- Two of these make the fingers of a small model gripper open and close together.
- Finger axles: parallel, 16 mm apart, 4.75 mm cross axles with 1.8 mm ribs. One rib of each axle points along its finger.
- The fingers must stand at equal and opposite angles to straight ahead at every opening. Both gears are the same piece, the same way up.
- Torque: up to 105 N mm, if one finger is blocked when wide open and the air is at its full 3 bar.
- Travel: about 40°, back and forth.
- Along the axle: a finger lies 4.05 mm above the gear's middle. The axle ends 3.9 mm below it.
- Runs dry and open to dust. Two a year.

Equal motion at 16 mm centres means two equal gears: 16 teeth at module 1. The catch is symmetry. With a tooth in line with the cross, two alike would meet tooth to tooth when the fingers are symmetrical, and would mesh only half a tooth out. I turn the teeth a quarter pitch, 5.6°, from the cross. The two offsets add up to half a pitch, and tooth meets gap.

A blocked finger puts 105 / 8 = 13 N on a tooth. Over a 4.6 mm face that is about 10 MPa, easy for sintered PA12, which also runs dry.

The hub is 7.8 mm long, to use all the axle below the finger and leave 0.15 mm above. The web is recessed 1 mm on each face. Four 2.8 mm holes lie between the arms of the cross, away from the thin wall at the rib tips.

The part in FreeCAD (millimetres):

```python
"""Finger gear. The teeth stand a quarter pitch off the cross, so that two alike mesh with the fingers symmetric."""

import math
import FreeCAD as App
import Part
from FreeCAD import Vector

P = 8  # hole and stud pitch
TIP_GRIP = 0.03  # a printed cross hole grips only the tips of the axle's ribs, and its flanks have the axle's size
PRINTED_FIT = (TIP_GRIP, 0)
BEAM_T = 7.8
AXLE_D, AXLE_RIB = 4.75, 1.8
BUSH_GROOVE_D = 6.6
MODULE, PRESSURE_ANGLE, BACKLASH = 1, 20, 0.2
FINGER_TEETH = 16
GEAR_FACE = 4.6
SIDES = (-1, 1)  # the two flanks of a tooth, and the two faces of the gear


def cos(degrees):
    return math.cos(math.radians(degrees))


def cylinder(radius, height, z=0):
    """A cylinder centred on the Z axis at height z, with its seam between the arms of the cross."""
    c = Part.makeCylinder(radius, height, Vector(0, 0, z - height / 2))
    return c.rotated(Vector(0, 0, 0), Vector(0, 0, 1), 45)


def cross(length, tips=0, flanks=0):
    """The cross axle, or a hole that is so much tighter."""
    rib = AXLE_RIB - flanks
    along_x = Part.makeBox(P, rib, length, Vector(-P / 2, -rib / 2, -length / 2))
    along_y = Part.makeBox(rib, P, length, Vector(-rib / 2, -P / 2, -length / 2))
    return along_x.fuse(along_y).common(cylinder((AXLE_D - tips) / 2, length))


def axle_hole(length=P, fit=PRINTED_FIT):
    return cross(length, *fit)


def half_tooth(teeth, r):
    """Half the angle, in radians, that an involute tooth takes at radius r."""
    pitch_r = MODULE * teeth / 2

    def involute(radius):
        a = math.acos(min(pitch_r * cos(PRESSURE_ANGLE) / radius, 1))
        return math.tan(a) - a

    return (math.pi * MODULE - BACKLASH) / (4 * pitch_r) + involute(pitch_r) - involute(r)


def toothed(teeth, flank, phase=0):
    """A ring of teeth from one flank's (radius, half angle) points, root first."""
    def point(r, a):
        return Vector(r * math.cos(a), r * math.sin(a), 0)

    step = 2 * math.pi / teeth
    curves = []
    for k in range(teeth):
        a = math.radians(phase) + k * step
        rise, fall = [[point(r, a + side * w) for r, w in flank] for side in SIDES]
        curves += [
            Part.LineSegment(rise[0], rise[1]),
            Part.Arc(rise[1], rise[2], rise[3]),
            Part.LineSegment(rise[3], fall[3]),
            Part.Arc(fall[3], fall[2], fall[1]),
            Part.LineSegment(fall[1], fall[0]),
            Part.LineSegment(fall[0], point(flank[0][0], a + step - flank[0][1])),
        ]
    return Part.Face(Part.Wire([c.toShape() for c in curves]))


def spur_teeth(teeth, phase=0):
    r = MODULE * teeth / 2
    base, tip = r * cos(PRESSURE_ANGLE), r + 0.95 * MODULE
    return toothed(teeth, [(radius, half_tooth(teeth, radius)) for radius in (r - 1.25 * MODULE, base, r + 0.1, tip)], phase)


def rim_bore(teeth):
    return MODULE * (teeth / 2 - 2.4)


profile = spur_teeth(FINGER_TEETH, 90 / FINGER_TEETH)
gear = profile.translated(Vector(0, 0, -GEAR_FACE / 2)).extrude(Vector(0, 0, GEAR_FACE))
for s in SIDES:
    gear = gear.cut(cylinder(rim_bore(FINGER_TEETH), 2, s * GEAR_FACE / 2))
gear = gear.fuse(cylinder(BUSH_GROOVE_D / 2, BEAM_T))
gear = gear.cut(axle_hole())
for angle in (45, 135, 225, 315):
    a = math.radians(angle)
    gear = gear.cut(Part.makeCylinder(1.4, P, Vector(4.3 * math.cos(a), 4.3 * math.sin(a), -P / 2)))

result = gear
Part.show(result)
```
